Under a drone's nose, a stabilised camera of up to 0.5 kg hangs on four rubber dampers from a carrier, which is the part wanted here. Measured from the camera's pan axis, with y toward the tail, the dampers button into 8 mm holes in 3 mm thick material at x = ±44, y = ±24. The carrier itself hangs from four rods with M3 threads at x = ±57, y = −36 and 69. Two leads of 2.8 mm pass through it near x = −22, y = 0. Their plugs, 5 mm thick, 7 mm long and up to 14 mm wide, must pass too. In a hard pull-up the camera weighs double. It flies in rain and is needed 100 times a year.

Every interface is a hole in one plane, and the dampers ask for 3 mm of thickness, so a flat plate does it. I rout it from phenolic laminate: light, stiff enough, free of corrosion and made without tooling.

The load is small. Doubled, the camera's 0.5 kg is 10 N. Even taken at the middle of the 114 mm between the rods, that bends the plate to about 1.5 MPa.

The outline is 128 mm long and 160 mm wide in front, narrowing to 148 mm behind, with the front corners cut back by 14 mm. It leaves at least 11 mm from a rod's centre to the edge. Rod holes are 3.4 mm. The leads get a 12 mm hole, much larger than they are, so they move with the camera without rubbing on its rim. Their plugs go through on their sides: with its lead folded against it, a plug is then 5 × 9.8 mm, or 11 mm across the corners.

CAD program (build123d, mm):

```python
"""Camera tray. Its underside is z = 0. The origin lies on the drone's middle axis, so the camera's pan axis is at x = 0, y = BALL_Y."""

import math
from build123d import *

CLEAR = {2.5: 2.9, 3: 3.4, 4: 4.5, 5: 5.5, 6: 6.4}
TRAY_T = 3
TRAY_W = 160
TRAY_Y = (-356, -228)
TRAY_CUT = 14
TRAY_RODS = [(x, y) for x in (-57, 57) for y in (-345, -240)]
BALL_Y = -309
DAMPERS = [(x, y) for x in (-44, 44) for y in (-24, 24)]
DAMPER_HOLE = 8
TRAY_HOLE_X = -22
TRAY_HOLE = 12


def rounded_run(corners, closed=False):
    """Straights and arcs through corners (point, radius): each is (start, end) or (start, middle, end)."""
    runs = []
    for i, (p, r) in enumerate(corners):
        if r and (closed or 0 < i < len(corners) - 1):
            a, b = (corners[i - 1][0] - p).normalized(), (corners[(i + 1) % len(corners)][0] - p).normalized()
            half = math.radians(a.get_angle(b)) / 2
            runs.append((p + a * (r / math.tan(half)), p + (a + b).normalized() * (r / math.sin(half) - r), p + b * (r / math.tan(half))))
        else:
            runs.append((p,))
    out = []
    for this, after in zip(runs, runs[1:] + (runs[:1] if closed else [])):
        out += [this] * (len(this) == 3) + [(this[-1], after[0])] * ((this[-1] - after[0]).length > 1e-6)
    return out


def wire_of(runs):
    return Wire([Edge.make_line(*r) if len(r) == 2 else Edge.make_three_point_arc(*r) for r in runs])


def outline(*corners):
    """A face through corners (u, v) or (u, v, radius)."""
    return Face(wire_of(rounded_run([(Vector(c[0], c[1]), c[2] if len(c) > 2 else 0) for c in corners], closed=True)))


def both_sides(half):
    return [*half, *[(-c[0], *c[1:]) for c in reversed(half) if c[0]]]


front, back = TRAY_Y
with BuildPart() as tray:
    with BuildSketch():
        add(outline(*both_sides([(TRAY_W / 2 - TRAY_CUT, front, 4), (TRAY_W / 2, front + TRAY_CUT, 4), (TRAY_W / 2 - 6, back, 5)])))
        with Locations(*TRAY_RODS):
            Circle(CLEAR[3] / 2, mode=Mode.SUBTRACT)
        with Locations(*[(x, BALL_Y + y) for x, y in DAMPERS]):
            Circle(DAMPER_HOLE / 2, mode=Mode.SUBTRACT)
        with Locations((TRAY_HOLE_X, BALL_Y)):
            Circle(TRAY_HOLE / 2, mode=Mode.SUBTRACT)  # the leads' plugs pass here
    extrude(amount=TRAY_T)

result = tray.part
```
